Four strings of a small instrument end here, and the bridge passes their movement to a thin wooden top.

- Datum: the saddle's centreline, on the top's surface; x points to the neck.
- Strings: 0.6 to 0.9 mm thick, 13.6 mm apart, with plain ends. Each pulls up to 54 N toward the neck, for years.
- Saddle: 61 x 3 mm with round ends, 5.6 mm high; its top must stand at 8.8 mm.
- Pickup strip under the saddle: 58 x 2.8 x 1.2 mm. Its 2.2 mm lead goes down through the top 26 mm to the bass side. The strings must press the saddle onto it.
- A stiffening plate under the top reaches from x = -21 to 11 and 65 mm to either side.
- 10,000 a year, indoors.

All four strings pull 216 N at 8.8 mm height and try to peel off the rear edge. On a footprint of 99 x 20 mm that gives 216 x 8.8 / (99 x 20² / 6) = 0.29 MPa, low for wood glue. The footprint lies wholly over the stiffening plate.

The piece is rosewood, routed flat. The middle 72 mm is 6.5 mm high to hold saddle and strings; the ends drop to 2.5 mm wings, which add glue area with little mass.

The saddle's slot is 61.2 x 3.1 mm with its floor at 2 mm. Above the strip it grips 3.3 mm of the saddle's 5.6 mm. A 3 mm hole takes the lead.

At the rear, each string lies in a sawn slit 1 mm wide, with its knot in a 3 mm pocket below. It leaves over an R2 edge and breaks 16 degrees at the saddle, so 216 x sin 16° = 60 N presses on the strip.

The part in CadQuery (millimetres):

```python
"""Bridge. The bridge, about the middle of its saddle."""

import cadquery as cq

SADDLE_L = 61
SADDLE_T = 3
BRIDGE_L, BRIDGE_W, BRIDGE_H, BRIDGE_FRONT = 99, 20, 6.5, 5
BRIDGE_REAR = BRIDGE_FRONT - BRIDGE_W
BLOCK_L, WING_T, REAR_R, FRONT_R = 72, 2.5, 3, 1.5
SLIT_W, SLIT_L, SLIT_R = 1, 5, 2  # the string runs out of its slit over this radius
SLOT_FLOOR, SLOT_PLAY, KNOT_D, KNOT_Z, KNOT_DEPTH = 2, 0.1, 3, 2.6, 6
LEAD_Y = 26
LEAD_D = 3
SADDLE_PITCH = 13.6
STRINGS = [(1.5, 0.65), (0.5, 0.9), (-0.5, 0.8), (-1.5, 0.6)]  # G, C, E, A: pitches off the middle, diameter


def saddle_slot():
    return (
        cq.Workplane("XY", origin=(0, 0, SLOT_FLOOR))
        .slot2D(SADDLE_L + 2 * SLOT_PLAY, SADDLE_T + SLOT_PLAY, 90)
        .extrude(BRIDGE_H)
    )


middle = (BRIDGE_REAR + BRIDGE_W / 2, 0, 0)
wings = (
    cq.Workplane("XY", origin=middle)
    .box(BRIDGE_W, BRIDGE_L, WING_T, centered=(True, True, False))
    .edges("|X and >Z")
    .fillet(FRONT_R)
)
block = cq.Workplane("XY", origin=middle).box(BRIDGE_W, BLOCK_L, BRIDGE_H, centered=(True, True, False))

bridge = wings.union(block)
for end, radius in (("<X", REAR_R), (">X", FRONT_R)):
    bridge = bridge.edges("|Y and >Z").edges(end).fillet(radius)

bridge = bridge.cut(saddle_slot())
bridge = bridge.cut(cq.Workplane("XY", origin=(0, LEAD_Y, 0)).circle(LEAD_D / 2).extrude(BRIDGE_H))

for k, _ in STRINGS:
    rear = (BRIDGE_REAR, k * SADDLE_PITCH, 0)
    slit = (
        cq.Workplane("XZ", origin=rear)
        .moveTo(0, 0)
        .lineTo(SLIT_L, 0)
        .lineTo(SLIT_L, BRIDGE_H - SLIT_R)
        .tangentArcPoint((SLIT_R, SLIT_R))
        .lineTo(0, BRIDGE_H)
        .close()
        .extrude(SLIT_W / 2, both=True)
    )
    knot = cq.Workplane("YZ", origin=rear).center(0, KNOT_Z).circle(KNOT_D / 2).extrude(KNOT_DEPTH)  # the knot's pocket
    bridge = bridge.cut(slit).cut(knot)

result = bridge
```
